One piece joins a drone's wing, motor boom and rear leg. Datum: a point on the boom's axis; forward and up are positive, in mm.

- Boom: 30 mm tube, bonded in. Leads leave its top at -16 and -37 for a connector, 42 x 12.7, between the wing's bolts.
- Wing underside: 39 to 45 up.
- Wing bolts: M6 from above at +56 and -65, 8 kN each, through metal feet 30 across, whose soles are 43 and 46 up. Below them the wing is open, 30.6 across. Pilots 12 across reach 6 below the soles.
- Leg: a 16 mm tube running down and aft at 44°, held by an M5 cross bolt at -4, 25 down. A 4 mm tab takes another M5 at -56, 25 down. The leg's blade, a fairing 172 x 26 round the tube, butts on the part from +68, 44 down, to -104, 29 down.
- Loads: 78 N m in pitch; 114 N sideways at the leg's foot, 456 below the soles.
- The boom's position and roll must repeat.
- 200 a year.

Three directions meet in thin walls with a hollow between them. Investment casting in A356, heat treated to T6, forms that near to size; milling from solid would waste most of a large block. Bores and seats are machined.

The boom's sleeve is 253 mm long with a 1.85 mm wall, bored to 30.3 mm for adhesive. A 4 mm dowel hole sets station and roll.

Each wing seat is a raised ring, 22 to 30 mm across, so contact stays at the rim. The side load makes 114 N x 456 mm = 52 N m of roll. Two bolts at 8 kN keep the rings shut up to 16,000 x (30² + 22²) / (8 x 30) = 92 N m.

Between the seats a web, hollowed by a well, holds the connector over the boom's leads. A 3 mm plate follows the wing's underside.

The leg's tube enters a 21 mm boss, bored 16.1 mm and reaching 46 mm from the cross bolt. A slot takes the tab.

CAD program (build123d, mm):

```python
"""Saddle. The brief's datum, on the boom's axis, is at (0, 0, 410) here. Cast, and heat treated to T6. With 8 kN in each bolt, 114 N sideways on the foot gives 38 MPa on the seats; they stay shut up to 92 N m of roll."""

import math
from bisect import bisect
from build123d import *

BOOM_Y = 500
BOOM_Z = 410
THRUST_Z = 384
WING_Z = 472
LOWER_ROOT_SKIN = 0.95
GLUE = 0.1
SLIP = 0.3
NOSE_X = 557
TAIL_X = -828
BODY = [(-900, 38, 346, 422, 2), (TAIL_X, 53, 331, 437, 2), (-700, 80, 303, 465, 2), (-550, 106, 270, 496, 2.1), (-400, 129, 244, 519, 2.4),
        (-250, 147, 226, 533, 2.75), (-100, 162, 213, 542, 2.9), (50, 170, 202, 547, 2.95), (200, 171, 197, 548, 2.95), (330, 166, 198, 548.5, 2.9),
        (450, 155, 207, 545.5, 2.7), (NOSE_X, 139, 224, 532, 2.3), (630, 124, 242, 514, 2.2)]
PARTING = [(-760, THRUST_Z), (-130, WING_Z), (340, WING_Z), (690, THRUST_Z)]  # the shells meet at the widest line
BLEND = 135  # reach of the wing root's blend
LEAD_X, LEAD_SWEEP = 489, 30.4  # edges at the centreline
TRAIL_X, TRAIL_SWEEP = 40, 25.7
FOIL, REFLEX, REFLEX_AT = 0.1425, 0.4, 0.45  # 11% section; its mean line is arched ahead of this share of the chord and turned up behind it, which trims the wing
BOOM_D = 30
SLEEVE_D, SLEEVE_BORE, SLEEVE_X = 34, BOOM_D + SLIP, (-132, 121)
CORED_BORE = 28.4
DOWEL_X = 106
DOWEL_D = 4
PLATE_X, PLATE_W, PLATE_T, WEB_X, WEB_W = (-92, 92), 36, 3, (-75, 70), 18
SADDLE_BOLTS = (56, -65)
SADDLE_SEAT_Z = (453, 456)
SADDLE_SEAT_D = (22, 30)
SADDLE_SEATS = list(zip(SADDLE_BOLTS, SADDLE_SEAT_Z))
BUSH_D = 12
BUSH_PILOT = 6
LEG_SKIN = 1.2
TAB_T = 4
MAIN_LEG = dict(origin=(0, 0, 372), lean=5, length=378, root=(68, -104, 26), tip=(-326, -385, 15.5), bolts=(-4, -56), bolt_z=385, bolt=5, vents=(0.15, 0.7))
STRUTS = [(16, 1.9, 340), (12, 1.5)]
BOSS_D, BOSS_L = 21, 46  # the strut's socket reaches so far from its bolt, down into the blade


def tan(degrees):
    return math.tan(math.radians(degrees))


def cos(degrees):
    return math.cos(math.radians(degrees))


def sin(degrees):
    return math.sin(math.radians(degrees))


def block(x0, x1, y0, y1, z0, z1, at=Plane.XY):
    return at * Solid.make_box(x1 - x0, y1 - y0, z1 - z0, Plane((x0, y0, z0)))


def slab(z0, z1):
    return block(-1500, 1500, -1500, 1500, z0, z1)


def rod(a, b, d, at=Plane.XY):
    return at * Solid.make_cylinder(d / 2, (Vector(b) - Vector(a)).length, Plane(a, z_dir=Vector(b) - Vector(a)))


def through(rows, x):
    """The row at x, on smooth curves through the rows."""
    k = min(max(bisect(rows, (x,)) - 1, 0), len(rows) - 2)
    o, a, b, c = rows[max(k - 1, 0)], rows[k], rows[k + 1], rows[min(k + 2, len(rows) - 1)]
    h = b[0] - a[0]
    t = min(max((x - a[0]) / h, 0), 1)
    return [(1 + 2 * t) * (1 - t) ** 2 * q + t * t * (3 - 2 * t) * r + t * (1 - t) * h * ((1 - t) * (r - p) / (b[0] - o[0]) - t * (s - q) / (c[0] - a[0]))
            for p, q, r, s in zip(o[1:], a[1:], b[1:], c[1:])]


def parting(x, y=0):
    """Height of the seam between upper and lower skins."""
    (x0, z0), (x1, z1) = PARTING[:2] if x < 0 else PARTING[2:]
    t = min(max((x - x0) / (x1 - x0), 0), 1)
    return WING_Z if abs(y) > 300 else z0 + (z1 - z0) * t ** 3 * (10 - 15 * t + 6 * t * t)


def chord_ends(y):
    """Leading and trailing edge, with their root fillets."""
    y = abs(y) if abs(y) > 160 else 80 + y * y / 320
    root = (max(400 - y, 0) / 230) ** 3
    return LEAD_X - y * tan(LEAD_SWEEP) + 50 * root, TRAIL_X - y * tan(TRAIL_SWEEP) - 92 * root


def foil_squared(s):
    """The aerofoil of wings, legs and blades: the square of its height at the share s of its chord."""
    return s * (1 - s) * (1.1 - min(max(s, 0), 1)) / 1.1 / (1 + max(-s, s - 1, 0))


FOIL_PEAK = math.sqrt(foil_squared(0.35))


def camber(s, side):
    """How much fuller the wing's upper (1) or lower (-1) face is than the aerofoil."""
    return 1 + side * REFLEX * (REFLEX_AT - min(max(s, 0), 1))


def outside(x, y, z):
    """About how far a point lies outside the moulds, which shape the skins' inner face: body and wing, blended."""
    half, keel, crown, full = through(BODY, x)
    mid = parting(x, y)
    rise, n, high = (z - mid, 2, crown - mid) if z > mid else (mid - z, full, mid - keel)
    past = max(x - NOSE_X - 15, TAIL_X - 15 - x, 0) / 110
    body = (((abs(y) / half) ** n + (rise / high) ** n) ** (1 / n) + past ** 3 - 1) * half
    lead, trail = chord_ends(y)
    s = (lead - x) / (lead - trail)
    thick = (FOIL * (lead - trail)) ** 2 * foil_squared(s)
    rise /= camber(s, 1 if z > mid else -1)
    wing = math.sqrt(max(rise ** 2 - thick + max(x - lead, trail - x, 0) ** 2 + 45 ** 2, 0)) - 45
    reach = BLEND / (1 + ((x - 150) / 360) ** 4)
    return min(body, wing) - max(reach - abs(body - wing), 0) ** 3 / (6 * reach * reach)


def reach_skin(path):
    """Where path(t), which starts inside and ends outside for t from 0 to 1, meets the moulds' surface."""
    low, high = 0, 1
    for _ in range(30):
        t = (low + high) / 2
        low, high = (t, high) if outside(*path(t)) < 0 else (low, t)
    return Vector(path(low))


def skin_z(x, y, side):
    """Height of the skin's inner face, above (1) or below (-1) the seam."""
    return reach_skin(lambda t: (x, y, parting(x, y) + side * 300 * t)).Z


def curve(points):
    return Edge.make_spline([tuple(p) for p in points], parameters=list(range(len(points))))


def foil(lead, trail, thick, side, offset=0.0, rake=0.0, arched=False, count=16):
    """One face of an aerofoil, as (along, across), from its leading edge. rake: the slope of its edges along the span; arched: with the wing's camber."""
    def squared(s):
        return (thick / 2 / FOIL_PEAK * (camber(s, side) if arched else 1)) ** 2 * foil_squared(s)

    points = []
    for k in range(count + 1):
        s = (1 - cos(180 * k / count)) / 2
        high = math.sqrt(max(squared(s), 0))
        n = Vector((squared(s + 1e-5) - squared(s - 1e-5)) / 2e-5 / (lead - trail), 2 * high).normalized()
        out = offset * math.hypot(1, rake * n.X)
        points.append((lead - s * (lead - trail) + out * n.X, side * (high + out * n.Y)))
    return points


def foil_wire(at, lead, trail, over, under, offset=0.0, rake=0.0, arched=False):
    return Wire([curve([at.from_local_coords(p) for p in foil(lead, trail, thick, side, offset, rake, arched)][::side]) for thick, side in ((over, 1), (under, -1))])


REAM = 0.03  # play of a pin in its reamed hole


def leg_plane(leg):
    return Plane(leg["origin"], x_dir=(cos(leg["lean"]), 0, -sin(leg["lean"])), z_dir=(sin(leg["lean"]), 0, cos(leg["lean"])))


def leg_row(leg, z):
    """Leading edge, trailing edge and thickness, at z in the leg's plane (0 at its root, negative below)."""
    return [a + (a - b) * z / leg["length"] for a, b in zip(leg["root"], leg["tip"])]


def leg_rake(leg):
    return abs(sum(leg["root"][:2]) - sum(leg["tip"][:2])) / 2 / leg["length"]


def leg_body(leg, z0, z1, inset=0.0):
    """The leg's blade between two heights, less an inset."""
    wires, edge = [], LEG_SKIN * math.hypot(1, leg_rake(leg))
    for z in (z0, z1):
        lead, trail, thick = leg_row(leg, z)
        wires.append(foil_wire(Plane.XY.offset(z), lead - edge, trail + edge, *[thick - 2 * LEG_SKIN] * 2, LEG_SKIN - inset, leg_rake(leg)))
    return Solid.make_loft(wires)


def leg_point(leg, share, z):
    """The point at a share of the blade's chord, at z in the leg's plane."""
    lead, trail, _ = leg_row(leg, z)
    return leg_plane(leg).from_local_coords((lead - share * (lead - trail), 0, z))


STRUT_BOLT = Vector(MAIN_LEG["bolts"][0], 0, MAIN_LEG["bolt_z"])
STRUT_WAY = (leg_point(MAIN_LEG, 0.38, -MAIN_LEG["length"]) - STRUT_BOLT).normalized()
STRUT = Plane(STRUT_BOLT, x_dir=STRUT_WAY, z_dir=(0, 1, 0))  # x runs down the main leg's strut, from its cross bolt
TAB = [(-62, 390.5), (-75, 377), (-47, 374), (-47, 390.5)]  # for the rear bolt


def along_strut(x0, x1, d):
    return rod((x0, 0, 0), (x1, 0, 0), d, STRUT)


def cross_bolts(leg, places):
    """Each bolt's head passes the near cheek, and clamps the leg's tang on the far one."""
    d, z = leg["bolt"], leg["bolt_z"]
    return [rod((x, 0, z), (x, y, z), size) for x in places for y, size in ((-20, 2 * d), (20, d))]


def saddle_top(x):
    """Just under the wing, over the plate's width."""
    return min(skin_z(x, BOOM_Y + y, -1) for y in (-PLATE_W / 2, 0, PLATE_W / 2)) - LOWER_ROOT_SKIN - 4 * GLUE


def under_wing(drop):
    """All above the wing's lower face, lowered by drop."""
    a, b = PLATE_X[0] - 6, PLATE_X[1] + 6
    edge = curve([(x, -30, saddle_top(x) - drop) for x in (a + (b - a) * k / 6 for k in range(7))])
    return Solid.extrude(Face(Wire([edge, *Wire.make_polygon([edge @ 1, (b, -30, 500), (a, -30, 500), edge @ 0], close=False).edges()])), (0, 60, 0))


def inside_corners(part):
    """The sharp hollow edges of a casting."""
    edges = []
    for edge in part.edges():
        normals = [face.normal_at(edge @ 0.5) for face in part.faces() if edge in face.edges()]
        if len(normals) == 2 and normals[0].dot(normals[1]) < cos(10) and part.solid().is_inside(edge @ 0.5 + (normals[0] - normals[1]).normalized() * 0.05):
            edges.append(edge)
    return edges


def saddle_blank(stock=0):
    """Plate, web, sleeve, leg socket and seats, with no hollow; stock: what the mill takes off the seats."""
    with BuildPart() as blank:
        with BuildSketch(Plane.XY.offset(BOOM_Z + 30)):
            SlotOverall(PLATE_X[1] - PLATE_X[0], PLATE_W)
        extrude(amount=30)
        add(under_wing(PLATE_T) & blank.part, mode=Mode.REPLACE)
        with BuildSketch(Plane.XY.offset(BOOM_Z + 8)):
            with Locations((sum(WEB_X) / 2, 0)):
                SlotOverall(WEB_X[1] - WEB_X[0], WEB_W)
        extrude(amount=50)
        add(under_wing(0), mode=Mode.SUBTRACT)
        add(rod((SLEEVE_X[0], 0, BOOM_Z), (SLEEVE_X[1], 0, BOOM_Z), SLEEVE_D))
        add((leg_plane(MAIN_LEG) * leg_body(MAIN_LEG, 0, 45)) & slab(300, BOOM_Z - 7))
        fillet(inside_corners(blank.part), 1.5)
        add([along_strut(4, BOSS_L, BOSS_D), *[rod((x, 0, saddle_top(x) - PLATE_T / 2), (x, 0, z + stock), SADDLE_SEAT_D[1]) for x, z in SADDLE_SEATS]])
    return blank.part


def seat_hollow(x, z):
    """The relief inside a seat's ring, and the hole for the bush's pilot."""
    return rod((x, 0, z - 1), (x, 0, BOOM_Z + 70), SADDLE_SEAT_D[0]) + rod((x, 0, z - BUSH_PILOT - 0.5), (x, 0, z), BUSH_D + SLIP)


def saddle_hollows():
    """The cored bore; the plug's well above; the tab's slot and the socket's pocket below."""
    x0, x1, top = TAB[1][0] - 1, TAB[2][0] + 3, TAB[0][1] + 0.7
    with BuildPart() as well:
        with BuildSketch(Plane.XY.offset(BOOM_Z)):
            with Locations((sum(SADDLE_BOLTS) / 2, 0)):
                RectangleRounded(88, WEB_W - 5, 3)
        extrude(amount=70)
    with BuildPart() as pocket:
        with BuildSketch(Plane.XY.offset(340)):
            with Locations(((x0 + x1) / 2, -SLIP)):
                RectangleRounded(x1 - x0, TAB_T + 2 * SLIP, 1.2)
            with Locations((36, 0)):
                SlotOverall(46, 17)
        extrude(amount=top - 340)
        fillet(pocket.faces().sort_by(Axis.Z)[-2:].edges(), 0.6)
    return rod((SLEEVE_X[0] - 30, 0, BOOM_Z), (SLEEVE_X[1] + 30, 0, BOOM_Z), CORED_BORE), well.part, pocket.part


def lead_in(at, way, d):
    """The chamfer at a bore's mouth."""
    return Solid.make_cone(d / 2 + 0.5, d / 2 - 0.5, 1, Plane(at, z_dir=way))


STRUT_BORE, STRUT_BOLT_Y, SADDLE_THREAD = STRUTS[0][0] + 0.1, -12.5, (12, 14.5)  # the last: depth of thread and of drill, under a pilot's hole

(x0, x1), (x, _, z) = SLEEVE_X, STRUT_BOLT
with BuildPart() as saddle:
    add(saddle_blank())
    add([*saddle_hollows()[1:], rod((x0, 0, BOOM_Z), (x1, 0, BOOM_Z), SLEEVE_BORE), along_strut(-30, BOSS_L, STRUT_BORE)], mode=Mode.SUBTRACT)
    add([lead_in((x0, 0, BOOM_Z), (1, 0, 0), SLEEVE_BORE), lead_in((x1, 0, BOOM_Z), (-1, 0, 0), SLEEVE_BORE), lead_in(STRUT_BOLT + STRUT_WAY * BOSS_L, -STRUT_WAY, STRUT_BORE)], mode=Mode.SUBTRACT)
    add([rod((x, y0, z), (x, y1, z), d) for y0, y1, d in ((-20, 0, 5.2), (0, 20, 5))], mode=Mode.SUBTRACT)
    add(Solid.make_cone(7.65, 2.6, 5.05, Plane((x, STRUT_BOLT_Y - 2, z), z_dir=(0, 1, 0))), mode=Mode.SUBTRACT)
    add([*cross_bolts(MAIN_LEG, MAIN_LEG["bolts"][1:]), rod((DOWEL_X, 0, BOOM_Z), (DOWEL_X, 0, BOOM_Z + 25), DOWEL_D + REAM)], mode=Mode.SUBTRACT)
    for x, seat in SADDLE_SEATS:
        add([seat_hollow(x, seat), *[rod((x, 0, seat - BUSH_PILOT - 0.5 - deep), (x, 0, seat), d) for deep, d in zip(SADDLE_THREAD, (6, 5))]], mode=Mode.SUBTRACT)

result = saddle.part
```
